Three bolts clamp a jaw that has to tilt beneath them, and we need the piece that goes between. Take the crown of the jaw's back as datum, with y along its length.

The back is an aluminium arch of 24 mm radius, 88 mm long, running to 49° each side of the crown before it meets a shoulder. It tilts up to 29° each way about the arch's axis while your part stays square to the bolts. At y = -30, 0 and 30 the arch is cut by slots 12.6 mm wide along y and about 31 mm across.

An M10 bolt passes through each slot. Its spring washer, 10.2 x 18.1 mm, presses on your part with 12 to 18 kN. The washers must sit square, no more than 5.5 mm above the crown, or the bolts lose thread.

It lives outdoors and need not carry current. Quantity: 100,000 a year.

A washer alone would catch only 2.7 mm each side of a slot, so this part must bridge the slots and turn a curved back into a flat seat. S355 steel, 4.76 mm thick, does it as a pressing from slit coil, galvanised for the weather.

The hollow face has a radius of 24.1 mm: the arch plus 0.1 mm for the zinc. The 19 mm blank covers 20.5° each side. With 29° of tilt that reaches the end of the arch, so a wider strip would ride up on the shoulder.

The back is coined to a flat 4.2 mm above the crown and about 11.3 mm wide. Each washer bears on roughly 95 mm² of it, which is 190 MPa at 18 kN, against a yield of 355.

The 11 mm holes are pierced after curving, to keep them round and square to the bolts. Only about 4 mm of steel stands beside each, so the press tool must support the edges.

The part in build123d (millimetres):

```python
"""Pressure strip."""

from math import degrees
from build123d import *

BOLTS, BOLT_PITCH = 3, 30
ARCH_R = 24
STRIP_L, STRIP_W, STRIP_T, STRIP_HOLE_D = 89, 19, 4.76, 11  # the width is that of the flat blank
STRIP_SEAT = 4.2  # height of the flat that is coined on its back for the washers
STRIP_R = ARCH_R + 0.1  # the arch's radius, with room for the zinc
STRIP_ANGLE = degrees(STRIP_W / (STRIP_R + STRIP_T / 2))

with BuildPart() as strip:
    arch_axis = Axis((0, 0, -STRIP_R), (0, 1, 0))
    with BuildSketch(Plane.YZ, mode=Mode.PRIVATE) as section:
        Rectangle(STRIP_L, STRIP_T, align=(Align.CENTER, Align.MIN))
    revolve(section.sketch.rotate(arch_axis, -STRIP_ANGLE / 2), arch_axis, STRIP_ANGLE)
    split(bisect_by=Plane.XY.offset(STRIP_SEAT), keep=Keep.BOTTOM)
    with GridLocations(0, BOLT_PITCH, 1, BOLTS):
        Hole(STRIP_HOLE_D / 2)

result = strip.part
```
